Two steel plates, 288 × 40 mm, carry magnets that face each other across the gap of a linear motor. This part joins them along one edge and holds them apart. A coil 6.6 mm thick runs between the magnets and needs 0.8 mm of air on each side; the magnets stand 4.5 mm proud of each plate. From the middle of the closed edge, x runs into the gap and y along it. The magnets begin at x 9.5. The base below has M3 threads at x 4.75, y 0, ±44, ±88 and ±132. The magnets pull the plates together with about 1.4 kN, centred at x 24.5, and the motor pushes along y with up to 280 N. Clean room, 200 a year.

The height follows from the gap: 6.6 + 2 × 0.8 + 2 × 4.5 = 17.2 mm. It is the one size that must be true along the whole length, so the bar is ground to it. Everything else can stay simple: bright S235 flat bar, sawn to 288 mm, drilled and nickel-plated.

The width is the full 9.5 mm up to the magnets, which can then butt against it. The magnets' pull tips each plate about the spine's inner edge. Six M3 screws, 4.75 mm from that edge, take 1400 × 15 / 4.75 / 6 = 740 N each, and an A4-80 M3 yields at 3 kN. They sit at 44 mm pitch, midway between the seven through holes for the base. A reamed hole at y ±121 takes a pressed dowel that locates both plates.

CAD program (build123d, mm):

```python
"""Track spine."""

from typing import NamedTuple
from build123d import *

LEAD_IN = 0.3  # chamfer at the mouths of dowel holes and seats
POLE_PITCH, POLES = 18, 16
TRACK_L = POLE_PITCH * POLES
SPINE_W = 9.5
SPINE_H = 17.2
TRACK_PITCH, TRACK_SCREWS = 44, 7
TRACK_DOWEL_Y = 121
BOTH = (-1, 1)
UP = (0, 0, 1)
DOWN = (0, 0, -1)
ON, UNDER = (Align.CENTER, Align.CENTER, Align.MIN), (Align.CENTER, Align.CENTER, Align.MAX)
PITCH = {2.5: 0.45, 3: 0.5, 4: 0.7, 5: 0.8, 6: 1}
DOWEL_D = 4
DOWEL_IN = 6
DOWEL_TIGHT = 3.98


class Holes(NamedTuple):
    """Like holes: their mouths, the way into the metal, and the depth from the mouth."""
    at: list
    way: tuple
    d: float
    depth: float
    blind: bool = False
    pitch: float = 0  # tapped
    reamed: bool = False
    bore: tuple = ()  # counterbore: diameter, depth
    sink: float = 0  # countersink or lead-in: diameter at the mouth
    flat: bool = False  # drilled with a flat bottom

    @property
    def pilot(self):
        """Diameter and depth of the drilled hole."""
        if self.pitch:
            return round(self.d - self.pitch, 2), self.depth + 2 * self.pitch * self.blind
        if self.reamed:
            return round(self.d - 0.2, 1), self.depth + self.blind
        return self.d, self.depth

    def mouths(self, below=0):
        return [Plane(p, z_dir=-Vector(self.way)).location * Pos(0, 0, -below) for p in self.at]

    def seats(self, *places):
        """Where the screws bear, for the piece at each of these places."""
        return [p * m for p in places or [Location()] for m in self.mouths(self.bore[1] if self.bore else 0)]

    def threads(self):
        return [{"male": False, "d": self.d, "pitch": self.pitch, "from": list(p), "to": list(Vector(p) + Vector(self.way) * self.depth)} for p in self.at]


def tapped(at, way, d, depth, blind=True):
    return Holes(at, way, d, depth, blind, PITCH[d])


def doweled(at, way, d, depth=DOWEL_IN + 1, blind=True):
    return Holes(at, way, d, depth, blind, reamed=True, sink=DOWEL_D + 2 * LEAD_IN)


def mirrored(*values):
    return sorted({s * v for v in values for s in BOTH})


def row(pitch, count):
    return [(k - (count - 1) / 2) * pitch for k in range(count)]


TRACK_Y = row(TRACK_PITCH, TRACK_SCREWS)
PLATE_Y = row(TRACK_PITCH, TRACK_SCREWS - 1)
SPINE_HOLES = {
    "track screws": Holes([(SPINE_W / 2, y, SPINE_H) for y in TRACK_Y], DOWN, 3.4, SPINE_H),
    "upper plate screws": tapped([(SPINE_W / 2, y, SPINE_H) for y in PLATE_Y], DOWN, 3, 5),
    "lower plate screws": tapped([(SPINE_W / 2, y, 0) for y in PLATE_Y], UP, 3, 5),
    "dowels": doweled([(SPINE_W / 2, y, SPINE_H) for y in mirrored(TRACK_DOWEL_Y)], DOWN, DOWEL_TIGHT, SPINE_H, False),
}


def drill(*tables):
    for h in tables:
        with Locations(*h.mouths()):
            if h.d:
                Cylinder(h.d / 2, h.depth, align=UNDER, mode=Mode.SUBTRACT)
            if h.bore:
                Cylinder(h.bore[0] / 2, h.bore[1], align=UNDER, mode=Mode.SUBTRACT)
            if h.sink:
                mouth = h.bore[0] if h.bore else h.d
                Cone(mouth / 2, h.sink / 2, (h.sink - mouth) / 2, align=UNDER, mode=Mode.SUBTRACT)
        if h.blind:
            d, depth = h.pilot
            with Locations(*h.mouths(depth)):
                Cylinder(d / 2, depth, align=ON, mode=Mode.SUBTRACT)


def slab(xs, ys, zs, r=0, mode=Mode.ADD):
    """A block between two values on each axis, its upright corners rounded by r."""
    with BuildSketch(Plane.XY.offset(min(zs)), mode=Mode.PRIVATE) as plan:
        with Locations((sum(xs) / 2, sum(ys) / 2)):
            Rectangle(abs(xs[1] - xs[0]), abs(ys[1] - ys[0]))
        if r:
            fillet(plan.vertices(), r)
    extrude(plan.sketch, abs(zs[1] - zs[0]), mode=mode)


def span(size, middle=0):
    return middle - size / 2, middle + size / 2


with BuildPart() as spine:
    slab((0, SPINE_W), span(TRACK_L), (0, SPINE_H))
    drill(*SPINE_HOLES.values())

result = spine.part
```
